Clear orange cockpit canopy for a toy robot, opened by a child's finger. Origin: the hinge axis at the rear; forward and down in mm.

- Hinge: a fixed 1.5 mm steel pin between two lugs 14.2 mm apart. Each lug is 3.9 mm wide and tops a pillar 4.6 mm deep, which rises inside the canopy.
- Behind the hinge, a wall has its flat top 3 mm below the axis.
- Sill: 16.8 mm down from the front to 20.8 mm forward, then stepping up to 14.5 mm down from 15.8 mm forward.
- At the sill the cockpit rim is about 21 mm wide at its front, 44.4 mm forward, and about 30 mm wide from 31 mm forward.
- The pilot's head tops out 5 mm down, 9.8 mm forward.
- It must open 60°, stop there and stay open.
- At the open stop it takes a 10 N push at the front lip, 47 mm from the hinge.
- 100,000 a year; at most four slides in the mould.

It must be clear and survive a finger pushing past the stop, so it is moulded in polycarbonate, which bends where clear styrene would crack.

The skin is 1.3 mm thick, and 2.5 mm at the rear of the roof. It is arched over the pilot and cut to follow the stepped sill. A knuckle 13.9 mm wide fills the gap between the lugs. Its bore is 1.6 mm, with three ribs whose crests are 0.08 mm tight on the pin's diameter. That drag holds the canopy open without a spring.

A flat heel behind the knuckle lands on the wall's top at 60°. It is only 2.4 mm long, so 10 N at the lip makes 470 / 2.4 = 196 N at its edge. The roof therefore thickens to 3.7 mm where it meets the knuckle. Stress there is about 470 / (13.9 × 3.7² / 6) = 15 MPa, still to be tested.

Further forward 1.3 mm is too thin for the roof. 7 mm ahead of the axis 10 N × 40 mm, spread over 21 mm of its width, would make 400 / (21 × 1.3² / 6) = 68 MPa, over polycarbonate's yield of about 60 MPa; the sides relieve this by a share not yet known. The roof is therefore thickened outward to 2.5 mm over its full width, from the rear edge to 20 mm forward, which brings this down to 18 MPa. From there it ramps down to 1.3 mm at 25 mm forward, where 10 N × 22 mm makes 220 / (21 × 1.3² / 6) = 37 MPa.

The bore is close round the pin for the ribs' sake. The pin answers the heel with the same 196 N, and at 60° a single drag rib, 0.5 mm wide and 3 mm long, takes it: 131 MPa. The rib can be crushed until the bore's wall meets the pin. In a 1.8 mm bore that is 0.15 mm on, which would slacken the three ribs by 0.05 mm, more than their 0.04 mm of grip on the radius, and the canopy would no longer stay open. In the 1.6 mm bore the wall takes the load after 0.05 mm. That slackens the ribs by only about 0.02 mm, and they still grip.

The mould needs three slides: one for the rear edge and heel, two for the bore.

The model, in CadQuery:

```python
"""Canopy. x runs across, y to the rear and z up; the hinge axis lies at y = -5.2, z = 37.5."""

import math
import cadquery as cq

DRAFT = 1.0
LEAD_IN = 0.3
CRUSH_RIB_W = 0.5
LINE_W, LINE_DEEP = 0.6, 0.35  # panel lines
SHOULDER_X = 32.5
DECK_X = 15.5
SILL = 20.7
SILL_REAR = 23
SILL_STEP = (-26, -21)
COAMING = [(10.8, -50, 5), (15.5, -36, 25), (15.8, -4)]
BACK_Z = 34.5
HINGE, HINGE_D, HINGE_X = (-5.2, 37.5), 4.6, (7.1, 11)
HINGE_PIN_D = 1.5
HINGE_BORES = (HINGE_PIN_D + 0.05, HINGE_PIN_D + 0.1)  # in the lugs and the knuckle, whose wall meets the pin before a rib is crushed too far
HINGE_RIB_L, HINGE_DRAG = 3, 0.08  # three ribs in the knuckle's bore press on the pin, and hold the canopy open
KNUCKLE_X = HINGE_X[0] - 0.15
CANOPY_LEAN, CANOPY_T, CANOPY_REAR, CANOPY_OPENS = 8, 1.3, -5.6, 60
HEEL_L = 2.4  # the heel comes down flat on the back wall
TONGUE = [(-14, 34.3), (-10.5, 35), (-7, 36.7), (-5.9, 36.7), (-5.9, 33), (-9, 33.1)]  # the roof thickens toward the knuckle
CANOPY_FRAME_Y, CANOPY_BADGE = -38.5, [(-4.5, -42), (0, -47.5), (4.5, -42)]
CANOPY = [(-51, 10, 21.6, 2.5), (-45, 12.2, 25.3, 3), (-38, 14.2, 28.8, 3.5), (-28, 15.2, 32.4, 3.5), (-16, 15.3, 34.7, 3.5), (-3, 15.4, 35.5, 3.5)]  # y, half width, crown, shoulder radius
CANOPY_ROOF = [(-31.5, 30.9), (-25.5, 34.45), (-16, 36.05), (-6, 36.7)]  # y, crown: a ramp, then a roof at least 2.5 thick, for a push at the open stop


def lean(high, angle=DRAFT):
    return high * math.tan(math.radians(angle))


def polar(radius, angle, about=(0, 0)):
    return about[0] + radius * math.cos(math.radians(angle)), about[1] + radius * math.sin(math.radians(angle))


HEEL = [polar(along, CANOPY_OPENS, polar(HINGE[1] - BACK_Z, CANOPY_OPENS - 90, HINGE)) for along in (0, HEEL_L)]


def both_sides(half):
    return [*half, *[(-p[0], *p[1:]) for p in reversed(half)]]


def inset(outline, by):
    """The outline moved inward, by one distance or by one for each edge."""
    count = len(outline)
    by = by if isinstance(by, list) else [by] * count
    spots = [cq.Vector(p[0], p[1]) for p in outline]
    way = math.copysign(1, sum(spots[k - 1].cross(spots[k]).z for k in range(count)))
    edges = []
    for k, (spot, back) in enumerate(zip(spots, by)):
        along = (spots[(k + 1) % count] - spot).normalized()
        edges.append((spot + cq.Vector(-along.y, along.x) * (way * back), along, back, (*outline[k], 0)[2]))
    moved = []
    for (p, a, before, _), (q, b, after, radius) in zip(edges[-1:] + edges, edges):
        turn = a.cross(b).z
        spot = p + a * ((q - p).cross(b).z / turn)
        moved.append((spot.x, spot.y, radius and max(radius - math.copysign(1, turn * way) * (before + after) / 2, 0.2)))
    return moved


def sketch(outline, plane="YZ", offset=0.0):
    """A closed wire on the plane, from straight edges and corner arcs."""
    spots = [cq.Vector(p[0], p[1]) for p in outline]
    wire = cq.Workplane(plane).workplane(offset=offset)
    for k, spot in enumerate(spots):
        a, b = (spots[k - 1] - spot).normalized(), (spots[(k + 1) % len(spots)] - spot).normalized()
        radius, half = outline[k][2] if len(outline[k]) > 2 else 0, a.getAngle(b) / 2
        reach = radius / math.tan(half) if radius else 0
        start = spot + a * reach
        wire = wire.lineTo(start.x, start.y) if k else wire.moveTo(start.x, start.y)
        if radius:
            middle, end = spot + (a + b).normalized() * (radius / math.sin(half) - radius), spot + b * reach
            wire = wire.threePointArc((middle.x, middle.y), (end.x, end.y))
    return wire.close()


def loft(sketches, ruled=False):
    return cq.Workplane(obj=cq.Solid.makeLoft([s.val() for s in sketches], ruled))


def pad(outline, top, base, draft=DRAFT):
    """A drafted pad from base to top."""
    return loft([sketch(outline, "XY", base), sketch(inset(outline, lean(top - base, draft)), "XY", top)], ruled=True)


def sill_line(gap=0.0):
    """What lies below the joint between cockpit and canopy."""
    return [(-70, 10), (-70, SILL + gap), (SILL_STEP[0] - gap, SILL + gap), (SILL_STEP[1] - gap, SILL_REAR + gap), (10, SILL_REAR + gap), (10, 10)]


def canopy_body(wall=0.0):
    """Arched sections along the torso, closed at the front and open at the rear."""
    sections = []
    for y, half, top, corner in CANOPY:
        half, top, low = half - wall, top - wall * (1.2 if y < -36 else 1.02), SILL - 7
        shoulder = (half - lean(top - SILL, CANOPY_LEAN), top - 1.2, corner - wall)
        sections.append(sketch([(0, top + 0.3, 3.6 * half), *reversed(both_sides([shoulder, (half + lean(SILL - low, CANOPY_LEAN), low)]))], "XZ", -y))
    plan = both_sides([(10.3, COAMING[0][1] + 0.6, 5), (22, -33), (22, CANOPY_REAR + (wall and wall + 1))])
    leans = (CANOPY_LEAN, DRAFT, DRAFT, DRAFT, CANOPY_LEAN, CANOPY_LEAN)
    ends = loft([sketch(inset(plan, [wall + lean(z - SILL, a) for a in leans]), "XY", z) for z in (SILL - 3, BACK_Z + 3)], ruled=True)
    return loft(sections).intersect(ends)


def canopy_roof():
    """Thickens the rear of the roof outward. Its flanks and front end start inside the skin."""
    return loft([sketch([(0, top + 0.3, 54), *reversed(both_sides([(12.9, top - 1.2, 3), (13.5, top - 5.2)]))], "XZ", -y) for y, top in CANOPY_ROOF], ruled=True)


def canopy_trim():
    """The lines in the canopy's skin: one round the front pane, and a triangle on that pane."""
    x, front, rear = DECK_X + 1, CANOPY_FRAME_Y - LINE_W / 2, CANOPY_FRAME_Y + LINE_W / 2
    return (
        pad([(-x, front), (x, front), (x, rear), (-x, rear)], BACK_Z, SILL - 1, -DRAFT)
        .union(pad(inset(CANOPY_BADGE, -LINE_W / 2), BACK_Z, SILL, -DRAFT))
        .cut(pad(inset(CANOPY_BADGE, LINE_W / 2), BACK_Z, SILL))
        .cut(canopy_body(LINE_DEEP))
    )


(y, z), r = HINGE, HINGE_D / 2 - 0.1
under = [(y - r - 0.1, BACK_Z - 0.1), (CANOPY_REAR - 0.3, BACK_Z - 0.1), (CANOPY_REAR - 0.25, z - r), (y + 1.2, z - r)]
knuckle = (
    sketch([*under, *HEEL, (HEEL[1][0] - 0.4, HEEL[1][1] + 0.8), (y + 1, z + r, 2), (y - r, z + r, r - 0.1)])
    .extrude(KNUCKLE_X, both=True)
    .union(sketch(TONGUE).extrude(KNUCKLE_X, both=True))
)

# a parallel hole for the steel pin, chamfered where that enters
bore_r = HINGE_BORES[1] / 2
bore = (
    cq.Workplane("XY", origin=(0, y, z))
    .polyline([
        (-KNUCKLE_X, 0), (-KNUCKLE_X, bore_r + LEAD_IN / 2), (-KNUCKLE_X + LEAD_IN, bore_r),
        (KNUCKLE_X - LEAD_IN, bore_r), (KNUCKLE_X, bore_r + LEAD_IN / 2), (KNUCKLE_X, 0),
    ])
    .close()
    .revolve(360, (0, 0, 0), (1, 0, 0))
)

half, clear, crest = HINGE_RIB_L / 2, HINGE_BORES[1] / 2 + 0.1, (HINGE_PIN_D - HINGE_DRAG) / 2
arms = (
    cq.Workplane("YZ", origin=(0, y, z))
    .polarArray(HINGE_PIN_D / 2, 90, 360, 3)
    .rect(0.5, CRUSH_RIB_W)
    .extrude(KNUCKLE_X, both=True)
)
ribs = (
    cq.Workplane("XY", origin=(0, y, z))
    .polyline([(-half - 1, clear), (-half, crest), (half, crest), (half + 1, clear)])
    .close()
    .revolve(360, (0, 0, 0), (1, 0, 0))
    .intersect(arms)
)

# clears the hinge pillars
pillar_room = (
    cq.Workplane("XY", origin=(KNUCKLE_X, y - r - 1.2, BACK_Z - 4))
    .box(HINGE_X[1] + 0.3 - KNUCKLE_X, 5 - (y - r - 1.2), z + 1 - (BACK_Z - 4), centered=False)
    .edges("|Z")
    .fillet(1)
)

canopy = (
    canopy_body()
    .union(canopy_roof())
    .cut(canopy_trim())
    .cut(canopy_body(CANOPY_T))
    .cut(sketch(sill_line(0.05)).extrude(SHOULDER_X, both=True))
    .cut(pillar_room)
    .cut(pillar_room.mirror("YZ"))
    .union(knuckle)
    .cut(bore)
    .union(ribs)
)

result = canopy
```
